A pneumatic slide needs an identification label on its cylinder, 500 a year.
- The cylinder is a stainless tube, 44 mm outside, lying level in a notch of the slide's body.
- The notch is open at the top and 81 mm long. Its side walls stand 5.4 mm from the tube.
- The label must be readable from straight above and must stay clear of the notch's front wall.
- It goes on last, by hand, over the finished tube.
- Indoor use, with dust and an occasional wipe. No load.

Self-adhesive PET film, 0.1 mm thick, bends round a 44 mm tube easily and takes nothing noticeable from the 5.4 mm gap at the sides.

The label covers 100 degrees of the tube, an arc of 44 x 3.14 x 100 / 360 = 38 mm. Centred on top, its edges lie 50 degrees down each side, so the whole face can still be seen from above. A much longer wrap would turn its ends toward the notch walls. Along the tube it is 18 mm wide, which leaves the fitter ample room to place it behind the front wall.

It is a plain rectangle, laser-cut flat from film and laid round the tube by hand, so it needs no cutting die.

CAD program (CadQuery, mm):

```python
"""Barrel label, drawn bent as it lies on the tube. The tube's axis is z here, and the arc runs from +x toward +y,
so the label's middle, which goes on top of the level tube, is 50 degrees from +x."""

import cadquery as cq

BARREL_D = 44
LABEL_T = 0.1
BARREL_LABEL_L = 18
BARREL_LABEL_ARC = 100


label = (
    cq.Workplane("XZ")
    .moveTo(BARREL_D / 2, 0)
    .rect(LABEL_T, BARREL_LABEL_L, centered=False)
    .revolve(BARREL_LABEL_ARC, (0, 0, 0), (0, 1, 0))
)

result = label
```
